Four guide rollers keep a pallet cart centred between its rails, and each turns on a post that hangs from a steel lug. Take the lug's underside as zero: the lug is 10 mm thick and has a 15 mm reamed bore, open above for an M8 screw and washer. A ring 6 mm high lies below it, and then the roller's bearing, 15 x 35 x 15.9 mm, whose inner ring must be clamped. The roller ends 24.9 mm down, has a 30 mm hole below the bearing, and nothing may hang lower. If the cart skews, its tyres can push the roller sideways with 2.2 kN, up to 14.9 mm below the lug. Plan for 1200 a year.

Side load wants a stiff joint at the lug, and the bearing wants its inner ring gripped. One screw does both if the post has a head below: it draws head, bearing and ring up against the lug.

The head is 21 mm across and 3 mm high. It bears on the inner ring alone, fits inside the roller's 30 mm hole and ends level with the roller. Above it the seat is 15.01 mm, a light press in the bearing. The rest is 14.98 mm and slips through ring and lug. The post stops 0.5 mm short of the lug's top, so the screw clamps the stack and not the post's end.

At the lug's underside 2.2 kN bends it by 33 N m. The M8 thread leaves a hollow section there, and the stress is about 110 MPa. Free-cutting steel bears that, and the post is turned and tapped on the bar, then parted off.

The part in build123d (millimetres):

```python
"""Roller post. z = 0 is the head's lower face; the lug's underside lies at z = 24.9."""

from build123d import *

UNDER = (Align.CENTER, Align.CENTER, Align.MAX)
PITCH = {3: 0.5, 4: 0.7, 5: 0.8, 6: 1, 8: 1.25, 10: 1.5, 12: 1.75}
SLIP = 0.02  # off the post, where it slips through ring and lug
TIGHT = 0.01  # on a shaft, k6, under a bearing
LEAD_IN = 0.5
GUIDE_BEARING = (15, 35, 15.9)  # 3202
GUIDE_LIP_T = 3
POST_HEAD_D, POST_RING_T, POST_THREAD = 21, 6, 16
GUIDE_RING_Z = GUIDE_LIP_T + GUIDE_BEARING[2]
ROLLER_LUG = (90, 42, 10)


def drill(d, depth):
    """A hole down from each current location."""
    Cylinder(d / 2, depth, align=UNDER, mode=Mode.SUBTRACT)


def tap(d, depth):
    """A blind thread, drilled three pitches deeper."""
    drill(d, depth)
    drill(round(d - PITCH[d] + 0.01, 1), depth + 3 * PITCH[d])


def half_section(*corners):
    """A turned outline from (diameter, z) corners, to revolve about z."""
    with BuildSketch(Plane.XZ) as section:
        with BuildLine():
            Polyline([(d / 2, z) for d, z in corners], close=True)
        make_face()
    return section.sketch


LUG_Z = GUIDE_RING_Z + POST_RING_T
LUG_TOP = LUG_Z + ROLLER_LUG[2]
POST_H = LUG_TOP - 0.5  # the screw draws head, inner ring and post ring up against the lug
POST_SEAT_D = GUIDE_BEARING[0] + TIGHT
POST_SPIGOT_D = GUIDE_BEARING[0] - SLIP
POST = [  # (diameter, z) from the top down
    (POST_SPIGOT_D - 2 * LEAD_IN, POST_H), (POST_SPIGOT_D, POST_H - LEAD_IN), (POST_SPIGOT_D, GUIDE_RING_Z + 1), (POST_SEAT_D, GUIDE_RING_Z),
    (POST_SEAT_D, GUIDE_LIP_T), (POST_HEAD_D, GUIDE_LIP_T),
]

with BuildPart() as post:
    revolve(half_section((0, POST_H), *POST, (POST_HEAD_D, 0), (0, 0)), Axis.Z)
    with Locations((0, 0, POST_H)):
        tap(8, POST_THREAD)

result = post.part
```
